A quadcopter's battery, 1.2 kg and 50 mm wide, rides on this plate above the electronics, and at full throttle presses down with 87 N. It lies on 3 mm rubber pads, clear of the screw heads, and the user straps it down through the plate, which must carry it in a hard landing too. Eight posts with M3 threads carry the plate; from the craft's centre, x right and y forward, they stand at (±14.2, ±45.1), (±17.5, 82) and (±14, -122). Two upright camera plates, 3 ±0.25 mm thick and 19 mm apart inside, locate in it by 8 mm tabs at y = 73. Two battery leads, 4.5 mm thick, run aft beneath it side by side on the centre line and must be tied to it and turn up at the tail. A rubber edge guard, 9 mm wide and 1 mm thick, keeps them off the plate's edge there, and the tie goes round it too. It works outdoors, and 10,000 are made a year.

The plate has to span 90 mm between the middle posts under 87 N. I rout it from 3 mm phenolic laminate, 39 mm wide there. If the whole load is spread over that span with free ends, the middle sees 87 x 90/8 = 980 N mm. The triangular windows leave about 20 mm of web, so the stress is near 32 MPa, against the 50 I allow. A hard landing is still to be tested.

At the tail the plate splits into a fork with a 20 mm gap, so the leads rise inside its outline. Two slots just ahead of the fork take the tie.

The nose widens to about 50 mm round its posts and the tab slots. Those slots have round reliefs at their corners, so the square tabs seat fully.

The model, in CadQuery:

```python
"""Top plate. Carries the pack."""

import math
import cadquery as cq

LAMINATE_SCATTER = 0.25  # a sheet's thickness varies by so much each way
DIAGONAL = 440
MOTOR_XY = DIAGONAL / 2 * math.cos(math.radians(45))
PLATE_T = 3
ARM_ANGLE = 38  # from the cross axis; left and right arms meet on the centre line
ARM_LENGTH = MOTOR_XY / math.cos(math.radians(ARM_ANGLE))
ROOT_Y = MOTOR_XY - ARM_LENGTH * math.sin(math.radians(ARM_ANGLE))
INNER_BOLT = 18
M3_CLEAR = 3.2
NOSE_POST, TAIL_POST, TAIL_Y = (17.5, 82), (14, -122), -130
FORK_X = 10
FORK_Y = -116
TIE_Y, TIE_X, TIE_SLOT = -109, 5.9, 2.4  # tie of the battery lead
CAMERA_W = 19
TAB_Y = 73
TAB_L = 8
TAB_PLAY = 0.25
TAB_RELIEF = 1.1
CHEEK_X = (CAMERA_W + PLATE_T) / 2
QUADRANTS = [(-1, 1), (1, 1), (1, -1), (-1, -1)]  # front left, front right, rear right, rear left


def on_arm(along, across=0):
    """A point of the front right arm, in plan."""
    c, s = math.cos(math.radians(ARM_ANGLE)), math.sin(math.radians(ARM_ANGLE))
    return along * c - across * s, ROOT_Y + along * s + across * c


def four(x, y):
    return [(sx * x, sy * y) for sx, sy in QUADRANTS]


def pair(x, y):
    return [(-x, y), (x, y)]


def both_sides(half):
    """The corners (x, y, radius) of a whole outline from those of its right half."""
    return half + [(-x, y, r) for x, y, r in half[::-1] if x]


def flipped(corners, sx=1, sy=1):
    return [(sx * x, sy * y, r) for x, y, r in corners]


def outline(corners):
    """A polygon of corners (x, y, radius), each rounded."""
    points = [c[:2] for c in corners]
    sketch = cq.Sketch().polygon(points + points[:1])
    for x, y, r in corners:
        if r:
            sketch = sketch.vertices(cq.NearestToPointSelector((x, y, 0))).fillet(r).reset()
    return sketch


INNER_BOLTS = four(*on_arm(INNER_BOLT))


def tab_slots(*along):
    """Pairs of square-ended slots for the camera plates' tabs, with room for the cutter beside each corner.
    Their inner walls centre the camera; the outer ones leave room for the thickest sheet."""
    wide, long = PLATE_T + LAMINATE_SCATTER + TAB_PLAY, TAB_L + TAB_PLAY
    x, y, r = wide / 2, long / 2, TAB_RELIEF
    slot = (
        cq.Workplane("XY")
        .moveTo(-x, y)
        .lineTo(x, y)
        .threePointArc((x + r, y - r), (x, y - 2 * r))
        .lineTo(x, 2 * r - y)
        .threePointArc((x + r, r - y), (x, -y))
        .lineTo(-x, -y)
        .threePointArc((-x - r, r - y), (-x, 2 * r - y))
        .lineTo(-x, y - 2 * r)
        .threePointArc((-x - r, y - r), (-x, y))
        .close()
        .extrude(PLATE_T)
        .val()
    )
    places = [place for at in along for place in pair(CHEEK_X + LAMINATE_SCATTER / 2, at)]
    return cq.Workplane("XY").pushPoints(places).eachpoint(lambda place: slot.moved(place))


SIDE_WINDOW = [(3.5, 0, 1.5), (13, -15, 1.5), (13, 15, 1.5)]
END_WINDOW = [(0, 5, 1.5), (11, 23, 1.5), (-11, 23, 1.5)]
DECK_WINDOWS = [SIDE_WINDOW, flipped(SIDE_WINDOW, sx=-1), END_WINDOW, flipped(END_WINDOW, sy=-1)]
TAIL_SLOT, TAIL_SLOT_SIZE = (6, -73), (16, 4)

edge = [(FORK_X, FORK_Y, 3), (FORK_X, TAIL_Y, 2), (18, TAIL_Y, 4), (19, -117, 5), (13, -108, 6), (13, -100, 15), (22, -60, 10), (22, -46, 8), (19.5, -36, 10),
        (19.5, 72, 6), (25.5, 82, 3), (20, 91, 4), (13, 91, 3), (8, 86, 4)]
nose_window = [(2, 52, 1.5), (13.5, 56, 1.5), (13.5, 63, 1.5), (2, 63, 1.5)]
windows = [*DECK_WINDOWS, nose_window, flipped(nose_window, sx=-1), [(0, 68, 1.5), (6, 80, 1.5), (-6, 80, 1.5)], [(0, 48, 1.5), (-8, 35, 1.5), (8, 35, 1.5)]]

plate = cq.Workplane("XY").placeSketch(outline(both_sides(edge))).extrude(PLATE_T)
for window in windows:
    plate = plate.cut(cq.Workplane("XY").placeSketch(outline(window)).extrude(PLATE_T))
plate = (
    plate.cut(tab_slots(TAB_Y))
    .pushPoints(pair(*TAIL_SLOT))
    .slot2D(*TAIL_SLOT_SIZE, 90)
    .cutBlind(PLATE_T)
    .pushPoints(pair(TIE_X, TIE_Y))
    .slot2D(2.5 + TIE_SLOT, TIE_SLOT, 90)
    .cutBlind(PLATE_T)
    .pushPoints([*INNER_BOLTS, *pair(*NOSE_POST), *pair(*TAIL_POST)])
    .circle(M3_CLEAR / 2)
    .cutBlind(PLATE_T)
)

result = plate
```
